The lid closes the top of a pool robot over its filter basket. The owner wants to see when the basket is full. Datum: the sloping rim of the body; u runs rearward along the slope, w square to it, x from the centre plane, in mm.

The lid stands in a recess 1.5 deep and 259 wide, whose front edge lies at u 8.5 with R46 corners; the recess is open at the back. It turns on two 3 mm pins at u 208, w 14, in gaps at x ±53.5 to ±59.5, and folds back 193°. A latch 110 wide fills the front middle as far as u 25. The latch's carrier, 48 wide, joins the lid at u 27 to 40, on a face at w 15.5.

The basket's rim, 239 wide from u 31 to 200, lies at w 1 and must not float up. It lifts out past the open lid. Only hand forces act. Sun, chlorinated water. We need 20,000 a year.

To show the basket, the lid has to be clear, and hands will knock it about, so it is moulded in polycarbonate, 2.8 thick. It must be a UV-stabilised grade, since plain polycarbonate yellows and turns brittle in the sun. The top arches up by 3.5 along its length, which makes it stiffer than a flat sheet, and a shallow panel is sunk into it. Its upper edges have R5.

The skirt stands on the recess's floor, with 1 mm of play at each side and 2 in front. A notch 112 wide takes the latch, and its rear wall at u 29.5 backs the latch's carrier. Inside the skirt runs a rib 1.6 thick that ends 0.25 above the basket's rim. It lets the lid shut freely, yet the basket cannot rise. The back of the skirt is open over most of its width, because there it would swing forward into the basket's rim as the lid opens.

Two ears, 5 wide in gaps of 6, turn on the pins with 3.25 holes. The plastic enters at a small raised boss in the middle.

The model, in build123d:

```python
"""Lid."""

import functools
import math
from build123d import *

DRAFT, FINE = 1, 0.6  # walls, holes
SIDES = (1, -1)  # left, right
REBATE = 1.5
LID_FOOT = (128.5, 10.5, 204, 45, 20, 1500, -REBATE, 0)
LID_TOP = (122.5, 24, 202.5, 46, 18, 1500, 15.5, 0)
LID_WALL, LID_EDGE_R, LID_BOSS = 2.8, 5, (110, 13)
ARCH, ARCH_RISE = (42, 165, 215), 3.5  # behind the latch's carrier the top arches up, and falls again to the hinge
PANEL, PANEL_W, PANEL_RISE = (79, 45, 34), 14.5, 1.9  # half width, front and corner radius of the flatter middle panel
LID_RIB, LID_RIB_T, LID_OPEN_HALF = (116.5, 31.6, 196.8, 38, 13), 1.6, 113
HINGE = (208, 14)
KNUCKLE_R = 3.5
PIN_D = 3
EAR_X = (54, 59)
NOTCH_HALF, NOTCH_BACK, NOTCH_FOOT = 56, 29.5, 1


def polar(r, angle):
    return r * math.cos(math.radians(angle)), r * math.sin(math.radians(angle))


def lean(height, angle=DRAFT):
    return abs(height) * math.tan(math.radians(angle))


def plan(half, front, rear, r_front, r_rear, bow=0):
    """A rounded outline, symmetric about x = 0; its front may be bowed with the radius bow."""
    turn = math.degrees(math.asin((half - r_front) / (bow - r_front))) if bow else 0
    fore = Vector(half - r_front, front + (bow - polar(bow - r_front, turn)[0] if bow else r_front))
    aft = Vector(half - r_rear, rear - r_rear)
    right = [*(fore + polar(r_front, a) for a in (turn - 90, -45, 0)), *(aft + polar(r_rear, a) for a in (0, 45, 90))]
    p = right + [Vector(-v.X, v.Y) for v in reversed(right)]
    nose = Edge.make_three_point_arc(p[11], (0, front), p[0]) if bow else Edge.make_line(p[11], p[0])
    corners = [Edge.make_three_point_arc(*p[k:k + 3]) for k in (0, 3, 6, 9)]
    flanks = [Edge.make_line(*p[k:k + 2]) for k in (2, 5, 8)]
    return Face(Wire([nose, corners[0], flanks[0], corners[1], flanks[1], corners[2], flanks[2], corners[3]]))


def slope_of(row):
    return Plane((0, row[1], row[6]), x_dir=(1, 0, 0)).rotated((row[7], 0, 0))


def section(row, inset=0):
    """One of the lid's outlines, at its height above the rim."""
    half, front, rear, r_front, r_rear, bow, _, slope = row
    length = (rear - front) / math.cos(math.radians(slope))
    return slope_of(row) * plan(half - inset, inset, length - inset, r_front - inset, r_rear - inset, bow)


def between(a, b, share):
    return tuple(u + (v - u) * share for u, v in zip(a, b))


def peg(x, y, d, root, tip, draft=DRAFT):
    """A boss or a cored hole along z: d across at its tip, wider toward its root."""
    base = Plane((x, y, root), z_dir=(0, 0, tip - root), x_dir=(1, 0, 0))
    if not draft:
        return Solid.make_cylinder(d / 2, abs(tip - root), base)
    return Solid.make_cone(d / 2 + lean(tip - root, draft), d / 2, abs(tip - root), base)


def block(half, front, rear, r, root, tip, x=0, draft=DRAFT):
    """A rib, pad or pocket along z: these sizes at its tip, larger toward its root."""
    def ring(z, g):
        if r:
            return plan(half + g, front - g, rear + g, r + g, r + g).outer_wire().moved(Location((x, 0, z)))
        return Wire.make_polygon([(x - half - g, front - g, z), (x + half + g, front - g, z), (x + half + g, rear + g, z), (x - half - g, rear + g, z)])
    return Solid.make_loft([ring(root, lean(tip - root, draft)), ring(tip, 0)], ruled=True)


def nearest(shape, *points):
    """The edges that pass nearest to these points, on both sides of the robot."""
    return list({shape.edges().sort_by_distance((s * x, y, z))[0]: None for x, y, z in points for s in SIDES})


def rod(y, z, d, root, tip, draft=0):
    """Like peg, along x."""
    return Plane.YZ * peg(y, z, d, root, tip, draft)


def across(points, x0, x1):
    """A prism along x on a polygon of (y, z)."""
    return Solid.extrude(Face(Wire.make_polygon([(x0, y, z) for y, z in points])), (x1 - x0, 0, 0))


def arched(w, rise):
    """All that lies under an arch along the lid, which starts at the height w."""
    start, crest, end = ARCH
    with BuildSketch(Plane.YZ) as profile:
        with BuildLine():
            Spline((start, w), (crest, w + rise), (end, w + rise / 3), tangents=((1, 0), (1, -rise / 35)))
            Polyline((end, w + rise / 3), (end, -5), (0, -5), (0, w), (start, w))
        make_face()
    return Solid.extrude(profile.sketch.face().moved(Location((-140, 0, 0))), (280, 0, 0))


@functools.cache
def lid_form(wall=0):
    half, front, r = PANEL
    with BuildPart() as form:
        loft([section(LID_FOOT, wall * 1.15), section(between(LID_FOOT, LID_TOP, 1.25), wall * 1.15)], ruled=True)
        add(arched(LID_TOP[6] - wall, ARCH_RISE), mode=Mode.INTERSECT)
        fillet(form.edges().filter_by(lambda e: e.bounding_box().min.Z > 5), LID_EDGE_R - wall)
        # the middle panel lies in a sloping step, and runs out at the hinge
        step = [plan(half + g, front - g, 260, r + g, 20).outer_wire().moved(Location((0, 0, PANEL_W - wall + up))) for up in (-4, 8) for g in [1.3 * up + 0.35 * wall]]
        add(Solid.make_loft(step, ruled=True) - arched(PANEL_W - wall, PANEL_RISE), mode=Mode.SUBTRACT)
        add(block(NOTCH_HALF + wall, -10, NOTCH_BACK + wall, 0, 20, -3), mode=Mode.SUBTRACT)
    return form.part


under, crest = PANEL_W - LID_WALL, LID_TOP[6] + ARCH_RISE
u, w = HINGE
half, front, rear, r_front, r_rear = LID_RIB
def rib(inset, way):
    return Solid.make_loft([plan(half - g, front + g, rear - g, r_front - g, r_rear - g).outer_wire().moved(Location((0, 0, z))) for z in (NOTCH_FOOT + 0.25, 20) for g in [inset + way * lean(z, FINE)]], ruled=True)
with BuildPart() as lid:
    add(lid_form())
    add(lid_form(LID_WALL), mode=Mode.SUBTRACT)
    # the notch's wall clears the basket's rim; the back is open, as a skirt there would swing into that rim when the lid opens
    add(block(NOTCH_HALF + 5, 22, NOTCH_BACK + 5, 0, -3, NOTCH_FOOT + 0.25, draft=0), mode=Mode.SUBTRACT)
    add(block(LID_OPEN_HALF, rear - 1, u, 0, -3, under - 2, draft=12), mode=Mode.SUBTRACT)
    # a rib inside the skirt closes on the basket's rim and holds it down
    add((rib(0, -1) - rib(LID_RIB_T, 1)) & lid_form(1))
    for inset in (0, LID_RIB_T):
        fillet(nearest(lid, (half - inset, rear / 2, under + 3), (0, rear - inset, under + 1)), LID_RIB_T / 2)
    # gate boss with its ring and pip
    add([peg(0, LID_BOSS[0], LID_BOSS[1] - 2, PANEL_W, crest - 1.6, 45), peg(0, LID_BOSS[0], 5, crest - 2, crest, 20)])
    with Locations((0, LID_BOSS[0], crest - 1.6)):
        Torus(4, 0.7, mode=Mode.SUBTRACT)
    for s in SIDES:  # hinge ears
        x0, x1 = s * EAR_X[0], s * EAR_X[1]
        add([rod(u, w, 2 * KNUCKLE_R, x0, x1), across([(u, w + KNUCKLE_R), (u - 4, w + KNUCKLE_R), (u - 10, under + 2), (u - 7, w - KNUCKLE_R), (u, w - KNUCKLE_R)], x0, x1)])
        add(rod(u, w, PIN_D + 0.25, x0, x1), mode=Mode.SUBTRACT)

result = lid.part
```
